- Job: carry 120 A through a panel connector, from a plug's spring contact to a copper bar inside a battery module.
- Datum: the pin's front end, heights toward the bar.
- Spring contact: twelve fingers on a 6 mm pin, touching 2.5 mm from the front. They close to 5.75 mm when empty.
- Insulating tip: sits on the front face. Its 3.1 mm peg reaches 5.5 mm in, with barbs 3.8 mm across from 4.2 mm.
- Plastic housing: moulded round the pin from 13.4 to 28 mm.
- Bar: 6.4 mm hole, seated at 28.5 mm. Bar, washer and M6 nut stack to 9.6 mm. The nut is tightened to 3 N·m.
- Plugging pushes with up to 75 N.
- −40 to 125 °C; the whole connector may lose 3 W.
- Lathes take bar up to 16 mm. 100,000 a year.

One piece from contact to stud avoids a joint and its loss. It is turned from copper bar, its flats are milled, and it is silvered for a low contact resistance.

- The plastic must hold 3 N·m. A knurled band, 8.8 mm across and 5 mm long, sees about 3,000 / (4.4 × 138) = 5 MPa alone, and two flats 9 mm apart on the collar help it. The 7 mm neck between band and collar takes push and pull.
- The 12 mm collar ends at 28.5 mm, 0.5 mm proud of the plastic, so the nut clamps on copper only.
- The stud is 10.5 mm long. Its rounded relief is 5 mm across and sees about 127 MPa from the nut's 2,500 N.
- A 3.2 mm hole with a 4 mm groove inside takes the barbs. It leaves 15.7 mm² of copper, but for only 1.5 mm, which adds under 2 microohm.

CAD program (build123d, mm):

```python
"""Pin."""

from math import radians, tan
from build123d import *

DRILL_POINT = tan(radians(20)) / 2  # height of a 140 degree point, in diameters
ON_BASE = (Align.CENTER, Align.CENTER, Align.MIN)
BOSS_TOP = 32
PIN_D, PIN_SUNK, PIN_L = 6, 4, 15
KNURL_D, KNURL_TO, ANCHOR_D = 8.8, 20, 7  # moulded in: the knurl takes the nut's torque, the groove behind it push and pull
COLLAR_D, COLLAR_FLATS, COLLAR_FROM = 12, 9, 22.5
COLLAR_TOP = BOSS_TOP - PIN_SUNK + 0.5  # proud of the boss, so that the nut clamps on copper only
STUD_D, STUD_END = 6, COLLAR_TOP + 10.5  # M6 x 1, ISO 261; its nut is tightened to 3 Nm
RELIEF_D, RELIEF_W, RELIEF_R = 5, 1.8, 0.5
TIP_D = 5.5
PIN_LEAD = 0.5
PEG_D, PEG_HOLE_L, CATCH_D, CATCH_FROM, CATCH_W = 3.2, 6, 4, 4, 1.5  # hole and groove for the tip's barbs


def turned(*points, about=Plane.XY, mode=Mode.ADD):
    """Revolves an outline of (radius, height) points about a plane's normal."""
    with BuildSketch(about.location * Plane.XZ.location) as outline:
        Polygon(*points, align=None)
    return revolve(outline.sketch, Axis(about.origin, about.z_dir), mode=mode)


r, knurl, stud, neck = PIN_D / 2, KNURL_D / 2, STUD_D / 2, RELIEF_D / 2
with BuildPart() as part:
    turned((0, 0), (TIP_D / 2, 0), (r, PIN_LEAD), (r, PIN_L), (knurl, PIN_L), (knurl, KNURL_TO), (ANCHOR_D / 2, KNURL_TO),
           (ANCHOR_D / 2, COLLAR_FROM), (COLLAR_D / 2, COLLAR_FROM), (COLLAR_D / 2, COLLAR_TOP), (stud, COLLAR_TOP), (stud, STUD_END),
           (0, STUD_END))
    chamfer(part.edges().group_by(Axis.Z)[-1], 0.6)
    with BuildSketch(Plane.XZ):  # rounded relief, as strong as the thread's core
        with Locations((neck, COLLAR_TOP)):
            RectangleRounded(RELIEF_W, RELIEF_W, RELIEF_R, align=Align.MIN)
    revolve(axis=Axis.Z, mode=Mode.SUBTRACT)
    with Locations((0, 0, COLLAR_FROM)), GridLocations(COLLAR_FLATS + 4, 0, 2, 1):
        Box(4, COLLAR_D, COLLAR_TOP - COLLAR_FROM, align=ON_BASE, mode=Mode.SUBTRACT)
    turned((0, 0), (PEG_D / 2, 0), (PEG_D / 2, PEG_HOLE_L), (0, PEG_HOLE_L + PEG_D * DRILL_POINT), mode=Mode.SUBTRACT)
    with Locations((0, 0, CATCH_FROM)):
        Cylinder(CATCH_D / 2, CATCH_W, align=ON_BASE, mode=Mode.SUBTRACT)

result = part.part
```
